A chain breaker grips the link with a hollow bolt, turned by fingers or a standard spanner, while a push screw works inside it. Taking the frame's outer face as datum, the bolt runs in an M16 x 2 thread 16 mm long, and its nose must close to within 10 mm of an anvil 48 mm away, bearing on the chain plate around a rivet up to 5.7 mm across and 1.5 mm proud; the M10 x 1.5 push screw is 39 mm long under its head, has a plain 9 mm neck for the first 2 mm, and carries a 3.8 mm pin that ends 37.5 mm beyond the screw's tip, has a 7.8 mm collar and cone in its first 4.5 mm, runs out by up to 0.15 mm a side, and must stand 25 mm beyond the nose when the screw is home. Thrust is 10.6 kN, the air is damp, and 50,000 are needed yearly.

The push screw and pin fix the overall length: 39 + 37.5 - 25 = 51.5 mm. I split it into a 12.5 mm head, 18 mm across flats, and 39 mm below it, so the nose stops 9 mm from the anvil.

The bolt is cold headed in 23MnB4 and thread rolled, then bored, tapped, hardened and zinc plated. A rolled thread ends short of the head, so a 13.5 mm relief lets the head seat. The ring left there around the M10 thread is 65 mm² and carries 10.6 kN at about 160 MPa. A 10.5 mm counterbore clears the push screw's neck.

The M10 thread is full to 39.5 mm, and the drill goes on to 45 mm to clear the collar and cone. In the nose, a 4.1 mm guide allows for the pin's run-out, and a recess 6 mm across and 1.8 mm deep goes over the rivet, so that the face grips the plate.

CAD program (FreeCAD, mm):

```python
"""Clamp bolt."""

import math
import FreeCAD as App
import Part
from FreeCAD import Vector

BOLT_D, BOLT_LENGTH = 16, 39
HEX_AF, HEX_CORNERS, HEX_HEIGHT = 18, 20.4, 12.5  # takes an 18 mm spanner (ISO 272)
HEX_CHAMFER, HEX_EDGE_R = 1, 1.5
WASHER_D, WASHER_HEIGHT = 17.5, 0.5
NOSE_D, NOSE_ROOT_D, NOSE_LENGTH, NOSE_EDGE = 11, 13.5, 4, 0.3
RELIEF_D, RELIEF_WIDTH, RELIEF_R = 13.5, 3, 1  # thread relief, so that the hexagon seats
RECESS_D, RECESS_DEPTH, RECESS_MOUTH = 6, 1.8, 6.6  # goes over a 530 rivet, 5.7 x 1.5, so that the nose clamps the plate
GUIDE_D = 4.1  # steadies the push pin, with room for its run-out
CBORE_D, CBORE_DEPTH = 10.5, 2  # clears the neck of the push screw
THREAD_DEPTH, DRILL_DEPTH = 39.5, 45  # full thread and tap drill, from the top of the head
SCREW_D, SCREW_PITCH = 10, 1.5
DRILL_POINT, CARBIDE_POINT = 118, 140
TAP_LEAD = 2  # pitches that a bottoming tap goes past the full thread
SCREW_CORE = SCREW_D - SCREW_PITCH  # tap drill
TAP_DEPTH = THREAD_DEPTH + TAP_LEAD * SCREW_PITCH


def point_length(d, angle=DRILL_POINT):
    return d / 2 / math.tan(math.radians(angle / 2))


def revolve_section(points):
    """Solid of revolution about Z from a closed list of (radius, z) points."""
    # The seam lies at +Y, in the middle of a spanner flat
    wire = Part.makePolygon([Vector(0, r, z) for r, z in points])
    return Part.Face(wire).revolve(Vector(0, 0, 0), Vector(0, 0, 1), 360)


def circular_edges(shape, radius, z_min):
    return [
        e for e in shape.Edges
        if isinstance(e.Curve, Part.Circle)
        and abs(e.Curve.Radius - radius) < 1e-4
        and e.Curve.Center.z > z_min
    ]


def bolt_section():
    """Nose, thread, relief and head; the face under the head is at z = 0."""
    tip, root = -BOLT_LENGTH, NOSE_LENGTH - BOLT_LENGTH
    return [
        (0, tip), (NOSE_D / 2 - NOSE_EDGE, tip), (NOSE_D / 2, tip + NOSE_EDGE), (NOSE_ROOT_D / 2, root),
        (BOLT_D / 2, root + (BOLT_D - NOSE_ROOT_D) / 2), (BOLT_D / 2, -RELIEF_WIDTH),
        (RELIEF_D / 2, -RELIEF_WIDTH), (RELIEF_D / 2, 0), (WASHER_D / 2, 0), (WASHER_D / 2, WASHER_HEIGHT),
        (HEX_CORNERS / 2, WASHER_HEIGHT + HEX_CHAMFER), (HEX_CORNERS / 2, HEX_HEIGHT - 2 * HEX_CHAMFER),
        (HEX_AF / 2 - HEX_CHAMFER, HEX_HEIGHT), (0, HEX_HEIGHT), (0, tip),
    ]


tip = -BOLT_LENGTH
bolt = revolve_section(bolt_section())
bolt = bolt.makeFillet(HEX_EDGE_R, circular_edges(bolt, HEX_CORNERS / 2, 0))
relief_corners = circular_edges(bolt, RELIEF_D / 2, -RELIEF_WIDTH - 0.1)
bolt = bolt.makeFillet(RELIEF_R, relief_corners)

# Spanner flats
hex_r = HEX_AF / 2 / math.cos(math.radians(30))
corners = [
    Vector(hex_r * math.cos(math.radians(a)), hex_r * math.sin(math.radians(a)), -BOLT_LENGTH)
    for a in range(0, 360, 60)
]
hexagon = Part.Face(Part.makePolygon(corners + corners[:1])).extrude(Vector(0, 0, 2 * BOLT_LENGTH))
bolt = bolt.common(hexagon)

# Bore: recess for the rivet, guide, tap drill, M10 thread and counterbore
drilled, tapped, bored = (HEX_HEIGHT - depth for depth in (DRILL_DEPTH, TAP_DEPTH, CBORE_DEPTH))
bore = revolve_section([
    (0, tip), (RECESS_MOUTH / 2, tip), (RECESS_D / 2, tip + (RECESS_MOUTH - RECESS_D) / 2),
    (RECESS_D / 2, tip + RECESS_DEPTH), (GUIDE_D / 2, tip + RECESS_DEPTH),
    (GUIDE_D / 2, drilled - point_length(SCREW_CORE - GUIDE_D, CARBIDE_POINT)), (SCREW_CORE / 2, drilled),
    (SCREW_CORE / 2, tapped), (SCREW_D / 2, tapped),
    (SCREW_D / 2, bored - point_length(CBORE_D - SCREW_D)), (CBORE_D / 2, bored),
    (CBORE_D / 2, HEX_HEIGHT), (0, HEX_HEIGHT), (0, tip),
])

result = bolt.cut(bore)
Part.show(result)
```
